Flange that carries an actuator's motor and closes one end of its cover. Datum: motor axis and motor face; z rearward, y up.

- Motor: 42 mm square, M3 threads 4.5 mm deep on a 31 mm square, pilot 21.96 x 2 mm. Its 5 mm shaft passes through; a 14 mm pulley hub on it ends 5.85 mm behind the motor face.
- Cover: tube 57.6 x 56.8 mm centred at y 4.1, ending at z 1. M3 threads at x ±25, y 4.1 ± 24.6. Opening 52 x 51.2 mm, corners cut 8.4 mm; round it a rebate 2 mm wide and 2.3 mm deep holds a 2 mm foam gasket, to be squeezed to 1.3.
- Belt case: flat land 37 mm square, 6 to 8 mm behind the motor face. Round it a 2 mm foam gasket, 43.6 mm square outside, is squeezed to 1.3 against the flange. M3 screws come through at x ±13.5, y ±10 and reach 4.8 mm in. Two slots 2.55 mm wide, at (6, 15) and (−6, −15), guide it along y. They open into the belt room, so nothing may drop out.
- Belt pull up to 52 N; hose water.
- 3,000 a year.

Three patterns of screws meet in one flat part, so it is a plate: 6061-T6, 6.35 mm thick, laser-cut to the cover's outline and then milled.

On the front a 1 mm spigot enters the cover's rebate with 0.05 mm of play a side. The rebate is 2.3 mm deep, so the gasket keeps 1.3 mm when the plate's shoulder meets the cover. The 22 mm motor pilot is milled in the same setting as the spigot.

The heads of the motor and cover screws sink into 6 mm counterbores from the rear; those of the motor screws lie under the belt case, which must sit flat. The counterbores leave 2.5 mm under the motor screws and 2 mm under the cover screws.

The four clamp holes are tapped M3 right through, and the screws stop 1.5 mm short of the motor. Two blind holes, reamed 2.48 mm and 4.5 mm deep, grip 2.5 mm guide pins by press fit alone, since the slots would let a loose pin reach the belt.

CAD program (CadQuery, mm):

```python
"""Motor adapter. The origin lies on the cover's centre line, 4.1 mm above the motor axis, in the plane of the motor face; Z points rearward, Y up."""

import math
import cadquery as cq

AXIS_Z, CENTRES = 24, 46.5
MOTOR_Z = AXIS_Z + CENTRES
EDGE, LEAD_IN = 0.3, 0.5
CLEAR = {3: 3.4}
PAST_REAMER = 0.6
LOCATOR_DEPTH = 4.5
GUIDE_D = 2.5  # the motor's guide pins (m6) end in slots that are open to the belt, so only their press fit holds them
GUIDE_SEAT_D = GUIDE_D - 0.02
REAMER_DRILL = {GUIDE_SEAT_D: GUIDE_D - 0.1}
BODY_TOP = 21.5
MOTOR_SLIDE = 1
MOTOR_CLAMPS = [(i * 13.5, j * 10) for i, j in ((1, 1), (-1, 1), (-1, -1), (1, -1))]
MOTOR_GUIDES = [(i * 6, i * 15) for i in (1, -1)]  # two pins of the adapter run in slots of the land
MOTOR_SQUARE = 31
MOTOR_PILOT = 22
MOTOR_BOLTS = [(i * MOTOR_SQUARE / 2, j * MOTOR_SQUARE / 2) for i, j in ((1, 1), (-1, 1), (-1, -1), (1, -1))]
COVER_W = 57.6
COVER_H = 56.8
COVER_R = 2
COVER_SCREW_INSET = 3.8
COVER_Z = AXIS_Z + BODY_TOP + MOTOR_SLIDE / 2 + 0.2 + COVER_H / 2
ADAPTER_T = 6.35
COVER_WALL = 2.8
COVER_CORNER = 8.4
COVER_BLEND = 3
COVER_LAND, COVER_SPIGOT, COVER_FIT = 2, 1, 0.05  # each plate enters a rebate of the cover, and presses the gasket on its floor
COVER_BOLTS = [(i * (COVER_W / 2 - COVER_SCREW_INSET), j * (COVER_H / 2 - COVER_SCREW_INSET)) for i, j in ((1, 1), (-1, 1), (-1, -1), (1, -1))]
ADAPTER_HEAD_D, MOTOR_SEAT, COVER_SEAT = 6, 2.5, 3  # the sunk screws that hold motor and cover on the adapter


def drill_point(d):
    return d / 2 / math.tan(math.radians(70))


def pin_hole(d, depth):
    """A blind hole for a locating pin, from the origin toward -Z; one that grips the pin is drilled deeper than it is reamed."""
    core, drilled = REAMER_DRILL[d], depth + PAST_REAMER
    return (
        cq.Workplane("XZ")
        .polyline([
            (0, 0),
            (d / 2 + EDGE, 0),
            (d / 2, -EDGE),
            (d / 2, -depth),
            (core / 2, -depth),
            (core / 2, -drilled),
            (0, -drilled - drill_point(core)),
        ])
        .close()
        .revolve(360, (0, 0), (0, 1))
    )


def cover_spigot():
    """The spigot of a plate, from its end face at the origin to its shoulder."""
    grow = COVER_LAND - COVER_FIT
    # the corner cuts move out by the same distance as the sides
    corner = COVER_CORNER + grow * (2 - math.sqrt(2))
    return (
        cq.Workplane("XY")
        .rect(COVER_W - 2 * COVER_WALL + 2 * grow, COVER_H - 2 * COVER_WALL + 2 * grow)
        .extrude(COVER_SPIGOT)
        .edges("|Z").chamfer(corner)
        .edges("|Z").fillet(COVER_BLEND + grow)
        .faces("<Z").edges().chamfer(EDGE)
    )


motor_y = MOTOR_Z - COVER_Z

adapter = (
    cq.Workplane("XY", origin=(0, 0, COVER_SPIGOT))
    .rect(COVER_W, COVER_H)
    .extrude(ADAPTER_T - COVER_SPIGOT)
    .edges("|Z").fillet(COVER_R)
    .union(cover_spigot())
)
adapter = (
    adapter.faces(">Z").workplane(origin=(0, 0, 0))
    .pushPoints(COVER_BOLTS)
    .cboreHole(CLEAR[3], ADAPTER_HEAD_D, ADAPTER_T - COVER_SEAT)
)
adapter = (
    adapter.faces("<Z").workplane(origin=(0, motor_y, 0))
    .pushPoints([(0, 0)])
    .cskHole(MOTOR_PILOT, MOTOR_PILOT + 2 * LEAD_IN, 90)
)
adapter = (
    adapter.faces(">Z").workplane(origin=(0, motor_y, 0))
    .pushPoints(MOTOR_BOLTS)
    .cboreHole(CLEAR[3], ADAPTER_HEAD_D, ADAPTER_T - MOTOR_SEAT)
)
adapter = (
    adapter.faces(">Z").workplane(origin=(0, motor_y, 0))
    .pushPoints(MOTOR_CLAMPS)
    .hole(3)
)
for x, y in MOTOR_GUIDES:
    adapter = adapter.cut(pin_hole(GUIDE_SEAT_D, LOCATOR_DEPTH).translate((x, motor_y + y, ADAPTER_T)))

result = adapter
```
